At the end of a can conveyor a 50 mm square aluminium bar stops each layer of cans. Its underside has to be 50 mm above the conveyor's side flanges. Your part fills that gap, one at each end of the bar.

An M8 bolt passes down through bar, part and flange, and clamps all three. The bolt is on the bar's centreline and 25 mm from both edges of the 50 mm wide flange.

The belt keeps running under the stopped layer and drags 149 kg of cans against the bar. With a friction of 0.3 that is 440 N, half of it at each end, acting 75 mm above the flange. Cans drip on it. Quantity: 40 a year.

A plain sleeve is enough: 50 mm long, 30 mm in diameter, with a 9 mm bore for the M8 bolt. It stays 10 mm inside the edges of bar and flange.

The push at one end is 220 N, and 75 mm up it tips the sleeve with 16.5 N m. The end face, 28 mm across inside its chamfer, gives the bolt's clamping force a base to resist that. Bending in the sleeve itself is only about 6 MPa.

Turning from stainless 304 bar gives square ends, so the stop bar sits level, and the drips need no paint that could wear off under the clamped faces. The outer edges are chamfered 1 mm.

The part in build123d (millimetres):

```python
"""Standoff."""

from build123d import *

CLEAR = {4: 4.5, 5: 5.5, 6: 6.6, 8: 9, 10: 11, 12: 13.5, 14: 15.5, 16: 17.5}
LEAD_IN = 1  # chamfer of turned ends
BUSHING = (30, 50)  # the sleeve's diameter and length
d = BUSHING[0]
bore = CLEAR[8]
length = BUSHING[1]
lead = LEAD_IN

with BuildPart() as piece:
    with BuildSketch():
        Circle(d / 2)
    extrude(amount=length)
    if lead:
        chamfer(piece.edges().filter_by(GeomType.CIRCLE), lead)
    Hole(bore / 2)

result = piece.part
```
